At two cut-off corners of an AGV body, a gap between side wall and end wall has to be closed and carry a hand control: a rotary main switch at one, a push button at the other. Measure along the corner from where the side wall ends, and upward from the cover below.

- The side wall turns onto the corner with a 1.5 mm tab, 27 mm long. It has 4.5 mm holes at 19 mm, 9 and 32 mm up.
- The corner ends at 69.3 mm. There the end wall, also 1.5 mm, turns away at 45°, with a 5.5 mm hole 10 mm along it, 24 mm up.
- M4 screws go in from outside; no one can hold a nut behind.
- Controls: 22 mm barrel, bezel up to 30 mm, contact block 32 mm square behind.
- Height available: 46 mm.

Needed: 240 a year, ideally one part for both corners.

Turning a main switch twists whatever holds it, so I want a stiff plate screwed to both walls. It is 3 mm DC01, laser cut with one 45° bend and powder coated, and it lies behind the tab and the end wall.

Blind screws call for fixed threads. Three 5.4 mm holes take M4 clinch nuts: two behind the tab at 19 mm, one on the bent wing 10 mm past the corner. The wing is 19 mm long, which leaves sheet all round its nut.

The control sits in a 22.4 mm hole at 47 mm. A 30 mm bezel then covers 32 to 62 mm, clear of the tab's end at 27 mm and of the bend near 69 mm. The contact block behind fits too, since the wing leans away from it.

The plate is 39 mm high and starts 1 mm above the cover, so the cover can be pulled off freely. Main switch and button share the hole size, so one shape serves both corners.

CAD program (CadQuery, mm):

```python
"""Switch plate. Takes the main switch at the rear left and the reset button at the front right. x runs along the chamfered corner from the side wall, y inward. z is the height over the floor; the cover below ends at z = 234."""

import math
import cadquery as cq

DEVICE_HOLE = 22.4  # IEC 60947-5-1, D22
SKIN = 1.5
WALL_Y = 218
CHAMFER = 49
TAB_Z = 235
TAB_TOP = 274
TAB_SCREW_U = 19
TAB_SCREW_ZS = (243, 266)
SWITCH_U, SWITCH_Z, SWITCH_SHEET, WALL_SCREW_Y, WALL_SCREW_Z = 47, 253, 3, 159, 258
DIAGONAL = CHAMFER * math.sqrt(2)
CLINCH = {3: (4.2, 6.3, 1.5), 4: (5.4, 7.9, 2), 5: (6.4, 8.7, 2), 6: (8.7, 11, 4)}  # self-clinching nuts: hole, body, height


def polar(r, degrees, at=(0, 0)):
    return at[0] + r * math.cos(math.radians(degrees)), at[1] + r * math.sin(math.radians(degrees))


knee = (DIAGONAL - SKIN * math.tan(math.radians(22.5)), SKIN)
inner_knee = (knee[0] - SWITCH_SHEET * math.tan(math.radians(22.5)), SKIN + SWITCH_SHEET)
screw = WALL_Y - CHAMFER - WALL_SCREW_Y
tip = polar(screw + 9, 45, knee)
wing = cq.Plane(origin=(DIAGONAL, 0, 0), xDir=(1, 1, 0), normal=(1, -1, 0))
mid_z = (TAB_Z + TAB_TOP) / 2

plate = (
    cq.Workplane("XY", origin=(0, 0, TAB_Z))
    .polyline([(4, SKIN), knee, tip, polar(SWITCH_SHEET, 135, tip), inner_knee, (4, SKIN + SWITCH_SHEET)])
    .close()
    .extrude(TAB_TOP - TAB_Z)
    .edges(cq.selectors.NearestToPointSelector((*knee, mid_z)))
    .fillet(2 * SWITCH_SHEET)
    .edges(cq.selectors.NearestToPointSelector((*inner_knee, mid_z)))
    .fillet(SWITCH_SHEET)
)
plate = (
    plate.copyWorkplane(cq.Workplane("XZ"))
    .pushPoints([(TAB_SCREW_U, z) for z in TAB_SCREW_ZS])
    .hole(CLINCH[4][0])
    .copyWorkplane(cq.Workplane(wing))
    .pushPoints([(screw, WALL_SCREW_Z)])
    .hole(CLINCH[4][0])
    .copyWorkplane(cq.Workplane("XZ"))
    .pushPoints([(SWITCH_U, SWITCH_Z)])
    .hole(DEVICE_HOLE)
)

result = plate
```
